A warehouse robot lifts its load with a crank, and this part holds the crank's planetary reducer and motor, 10.5 kg together, in a welded chassis that isn't machined at this spot. Measured from the crank's axis, the chassis floor is 65 mm below, and a cross wall's face is 70 mm ahead, rising to 5 mm below the axis with a weld along its foot. The foot of a sheet guard rests on the part 66 mm above the axis. The reducer has an 84 mm pilot and six M10 threads on a 108 mm circle, and the crank turns in a plane 22 mm out from the reducer's mounting face. A rod pushes the crank forward and somewhat down with up to 6.8 kN, 52 mm out from that face, and the torque peaks at 600 N·m. We need 800 a year.

The reducer needs a true face, and the welded chassis doesn't offer one. So the seat is a loose plate of S355, laser-cut, with its face, foot and front edge milled square and the 84 mm pilot bored.

It is 140 × 131 mm and 20 thick, which leaves 2 mm to the crank. For that the six M10 heads must not stand out, so they sit in counterbores 10.5 deep, with 9.5 mm of steel beneath them.

The load pushes the seat toward the cross wall, so its front edge bears there and takes two M8 threads. Three more in the foot hold it to the floor. A 6 mm chamfer at the lower front corner clears the weld. Two M5 threads in the top edge take the guard. It is zinc plated.

CAD program (OpenSCAD, mm):

```openscad
/*
Lift seat. About the crank's axis, with x toward the tail and y up; z = 0 is the face that the reducer bears on.

The places in capitals are the robot's own, with X forward and Z up from the ground,
save MOUNT_BACK, which is x from the crank's axis, and HOOD_FEET, which are in the guard's own plan.
*/

$fn = 96;
eps = 0.01;

SIDES = [1, -1];  // left and right, or front and rear
LEAD = 0.5;
PITCH = [[3, 0.5], [4, 0.7], [5, 0.8], [6, 1], [8, 1.25], [10, 1.5]];  // ISO metric coarse
CLEAR = [[3, 3.4], [4, 4.5], [5, 5.5], [6, 6.6], [8, 9], [10, 11]];  // ISO 273, medium
CBORE = [[4, 8], [8, 15], [10, 18]];  // counterbores for ISO 4762
BASE_Z = 25;
BASE_T = 10;
FLOOR = BASE_Z + BASE_T;
CROSS_X = [272, -250];
TRAY_THREAD = 10;
LIFTER_PILOT = 84;
LIFTER_PCD = 108;
CRANK_X = 202;
CRANK_Z = 100;
MOUNT_Y = 82;
MOUNT_T = 20;
MOUNT_BACK = 70;
MOUNT_TOP = 166;
MOUNT_SUNK = 10.5;
MOUNT_MID = MOUNT_Y + MOUNT_T / 2;
MOUNT_THREAD = 12;
MOUNT_RELIEF = 6;  // the relief clears the weld at the foot of the cross wall
// the seat is screwed to the base, and at these heights to the cross wall
MOUNT_FEET = [for (x = [-55, 0, 55]) [CRANK_X + x, MOUNT_MID]];
MOUNT_STAYS = [62, 82];
HOOD_X = 179;
HOOD_Y = 153;
HOOD_FEET = [for (s = SIDES) [MOUNT_MID - HOOD_Y, s * (CRANK_X - HOOD_X)]];
HOOD_SCREWS = [for (p = HOOD_FEET) [HOOD_X + p[1], HOOD_Y + p[0]]];

low = FLOOR - CRANK_Z;
high = MOUNT_TOP - CRANK_Z;
front = CRANK_X - CROSS_X[0];
corner_r = 10;

// A blind tapped hole below z = 0, with its core hole three pitches deeper.
module tapped(size, depth) {
    pitch = lookup(size, PITCH);
    translate([0, 0, -depth])
        cylinder(d = size, h = depth + eps);
    translate([0, 0, -depth - 3 * pitch])
        cylinder(d = size - pitch, h = depth + 3 * pitch + eps);
}

// A bore through the plate, with both its mouths chamfered.
module lead_in_bore(d, t, size = LEAD) {
    translate([0, 0, -eps])
        cylinder(d = d, h = t + 2 * eps);
    translate([0, 0, -eps])
        cylinder(r1 = d / 2 + size + eps, r2 = d / 2, h = size + eps);
    translate([0, 0, t - size])
        cylinder(r1 = d / 2, r2 = d / 2 + size + eps, h = size + eps);
}

// A through hole, counterbored from z = t.
module counterbored(size, sunk, t) {
    translate([0, 0, -eps])
        cylinder(d = lookup(size, CLEAR), h = t + 2 * eps);
    translate([0, 0, t - sunk])
        cylinder(d = lookup(size, CBORE), h = sunk + eps);
}

module outline() {
    hull() {
        polygon([
            [front, low + MOUNT_RELIEF],
            [front + MOUNT_RELIEF, low],
            [MOUNT_BACK, low],
            [MOUNT_BACK, high - corner_r],
            [front, high - corner_r]
        ]);
        for (x = [front + corner_r, MOUNT_BACK - corner_r])
            translate([x, high - corner_r])
                circle(r = corner_r);
    }
}

module seat() {
    difference() {
        linear_extrude(height = MOUNT_T)
            outline();

        lead_in_bore(LIFTER_PILOT, MOUNT_T);

        for (k = [0:5])
            rotate([0, 0, 60 * k])
                translate([LIFTER_PCD / 2, 0, 0])
                    counterbored(10, MOUNT_SUNK, MOUNT_T);

        for (p = HOOD_SCREWS)
            translate([CRANK_X - p[0], high, MOUNT_T / 2])
                rotate([-90, 0, 0])
                    tapped(5, TRAY_THREAD);

        for (p = MOUNT_FEET)
            translate([CRANK_X - p[0], low, MOUNT_T / 2])
                rotate([90, 0, 0])
                    tapped(8, MOUNT_THREAD);

        for (z = MOUNT_STAYS)
            translate([front, z - CRANK_Z, MOUNT_T / 2])
                rotate([0, -90, 0])
                    tapped(8, MOUNT_THREAD);
    }
}

seat();
```
